To steer towards a lamp, a small robot compares two photoresistors, and each needs a part that holds it level and shades it from light more than 75 degrees off its axis. The photoresistor is a disc 5.1 mm in diameter, 4.3 across two flats and 2.1 thick; its axis lies 3.4 mm above the circuit board, its face stands 9.3 mm ahead of its two lead holes, which are 3.4 mm apart, and the leads bend back and down to them. An infrared receiver comes within 4.8 mm of the axis on one side and must be screened from an emitter on the other. The pair is joined by hand before the leads are soldered, and 10,000 are used yearly.

Shade comes from a hood: a 4 mm mouth reaching 1.5 mm ahead of the face. The steepest ray that still lands runs across the mouth, at atan(4 / 1.5) = 69 degrees.

The body is 6.8 mm square, so it lies flat on the board with its bore at 3.4 mm, and it stays clear of the receiver. Black PA6 blocks stray light and bears the warmth that soldering sends up the leads better than ABS would.

The bore follows the disc with 0.1 mm play, and its flats keep the leads level. Four small ribs, 0.1 mm tight across each pair, crush to grip it, so no glue is needed. The face stops on the ledge behind the mouth, which sets its depth. Two sloping cheeks, 3.2 mm long, guard the leads behind.

All of this draws along the bore, so a two-plate mould parted at the back of the body makes it, with the bore's pin on the core.

CAD program (build123d, mm):

```python
"""Sensor sleeve. It lies on the board and hoods a photoresistor, which so sees no light from more than 70 degrees off its axis; it also screens the receiver from an emitter."""

from build123d import *

FINE_DRAFT = 0.6
SENSOR_D = 5.1
SENSOR_FLATS = 4.3
SLEEVE_W = 6.8
SLEEVE_BACK = 2.8
SLEEVE_L = 8
SLEEVE_MOUTH = 4
SLEEVE_HOOD = 1.5
CHEEK_L = 3.2
SLEEVE_PLAY, SLEEVE_PRESS, CRUSH_R = 0.1, 0.1, 0.5
SENSOR_FACE = SLEEVE_BACK + SLEEVE_L - SLEEVE_HOOD
UP = (Align.CENTER, Align.CENTER, Align.MIN)


def both_ways(point):
    return [point, (-point[0], -point[1])]


def in_sleeve(x):
    """A plane square to the sleeve's bore, that far ahead of the sensor's leads."""
    return Plane((x, 0, SLEEVE_W / 2), x_dir=(0, 1, 0), z_dir=(1, 0, 0))


def sensor_section(play=0):
    with BuildSketch() as s:
        Circle((SENSOR_D + play) / 2)
        Rectangle(2 * SENSOR_D, SENSOR_FLATS + play, mode=Mode.INTERSECT)
    return s.sketch


axis, stop, cheek_t = in_sleeve(SLEEVE_BACK), SENSOR_FACE - SLEEVE_BACK, 0.8
with BuildPart() as sleeve:
    with BuildSketch(axis):
        RectangleRounded(SLEEVE_W, SLEEVE_W, 0.6)
    extrude(amount=SLEEVE_L, taper=FINE_DRAFT)
    # Two sloping cheeks guard the leads
    with BuildSketch(axis):
        with GridLocations(SLEEVE_W - cheek_t, 0, 2, 1):
            Rectangle(cheek_t, SLEEVE_W - 1.2)
    extrude(amount=-CHEEK_L, taper=FINE_DRAFT)
    with BuildSketch(Plane.XZ):
        Polygon((SLEEVE_BACK, SLEEVE_W), (SLEEVE_BACK - CHEEK_L, SLEEVE_W), (SLEEVE_BACK - CHEEK_L, 2), align=None)
    extrude(amount=SLEEVE_W, both=True, mode=Mode.SUBTRACT)
    # The bore's flats clock the sensor, four crush ribs grip it, and its face stops on the ledge behind the mouth
    with BuildSketch(axis):
        add(sensor_section(SLEEVE_PLAY))
        with Locations(*both_ways(((SENSOR_D - SLEEVE_PRESS) / 2 + CRUSH_R, 0)), *both_ways((0, (SENSOR_FLATS - SLEEVE_PRESS) / 2 + CRUSH_R))):
            Circle(CRUSH_R, mode=Mode.SUBTRACT)
    extrude(amount=stop, mode=Mode.SUBTRACT)
    with Locations(axis):
        Cylinder(SLEEVE_MOUTH / 2, SLEEVE_L, align=UP, mode=Mode.SUBTRACT)
        Cone(SENSOR_D / 2 + SLEEVE_PLAY, SENSOR_FLATS / 2 - SLEEVE_PRESS, 1, align=UP, mode=Mode.SUBTRACT)

result = sleeve.part
```
